Fitters open and shut a burner's gas cock by this handle. Distances are from the end face of the cock's barrel, outward. Angles run clockwise, seen from the handle's end, with the gas hose at 0 degrees.

- The barrel is 16 mm across with an 8 mm hole. A lug 4 mm high stands on its face and fills the ring from 90 to 180 degrees.
- A 7.94 mm stem comes out 14.5 mm and may sink another 2 mm toward the handle over the years. It has a lengthwise slot for a 2.5 mm cross pin centred at 9 mm. The slot lies at 0 degrees when the cock is open.
- Travel is 90 degrees clockwise to shut. The stops must take 3 N m, and none of it may reach stem or pin.
- A push on the handle must end on the barrel.
- One must see at a glance whether the gas is on.
- 5,000 a year.

Travel and stop come from one cut. Half of the end face is milled back by 4.3 mm. That opens 180 degrees for a lug of 90, so the handle turns exactly 90. The other half bears on the barrel and takes any push.

At 3 N m the stop faces meet between radii of 4 and 7 mm: 3 / 0.0055 = 545 N on 3 x 4 mm, or 45 MPa. Brass C360 carries that, and the same area works at both ends.

The handle is cut from 14 mm hexagon bar, which gives fingers a hold without a knurl. It is 23.5 mm long. The 8 mm bore is 17 mm deep, because the stem may reach 14.5 + 2 = 16.5 mm. A 2.5 mm hole across two flats, at 9 mm, holds the pin tight. A slot 2 mm wide in the outer end runs parallel to the pin, so it lies along the hose when open and across it when shut.

The part in CadQuery (millimetres):

```python
"""Grip. z = 0 is the face that bears on the barrel, and outward is -z. With the cock open, the hose lies toward -y.

CROSS_PIN_AT alone counts from the barrel's other end, BARREL_L further in.
"""

from math import cos, radians, tan
import cadquery as cq

BARREL_L = 22
STEM_D = 8
PIN_D = 2.5
CROSS_PIN_AT = -31
GRIP_AF, GRIP_L, GRIP_DEEP = 14, 23.5, 17
GRIP_FACE_D, GRIP_CHAMFER = 13.4, 1.2
STEP_L = 4.3
MARK_W, MARK_DEEP = 2, 1.5  # a slot in the grip's end lies along the hose when open, across it when shut


def turned(*outline):
    """A solid of revolution about Z, from its half section in (radius, z)."""
    return cq.Workplane("XZ").polyline(outline).close().revolve(360, (0, 0, 0), (0, 1, 0))


def drilled(d, deep):
    """A blind hole from z = 0 down, with the point of a 140 degree drill."""
    return turned((0, 0), (d / 2, 0), (d / 2, -deep), (0, -deep - d / 2 * tan(radians(20))))


r = GRIP_FACE_D / 2
grip = (
    cq.Workplane("XY")
    .polygon(6, GRIP_AF / cos(radians(30)))
    .extrude(-GRIP_L)
    .intersect(turned((0, 0), (r, 0), (r + 2, -GRIP_CHAMFER), (r + 2, GRIP_CHAMFER - GRIP_L), (r, -GRIP_L), (0, -GRIP_L)))
    .cut(drilled(STEM_D, GRIP_DEEP))
)
step = cq.Workplane("XY").box(GRIP_AF, GRIP_AF, STEP_L, centered=(False, True, False)).translate((0, 0, -STEP_L))
mark = cq.Workplane("XY", origin=(0, 0, -GRIP_L)).box(MARK_W, GRIP_AF, MARK_DEEP, centered=(True, True, False))
cross_pin = cq.Workplane("XZ", origin=(0, 0, CROSS_PIN_AT + BARREL_L)).circle(PIN_D / 2).extrude(GRIP_AF, both=True)

result = grip.cut(step).cut(mark).cut(cross_pin)
```
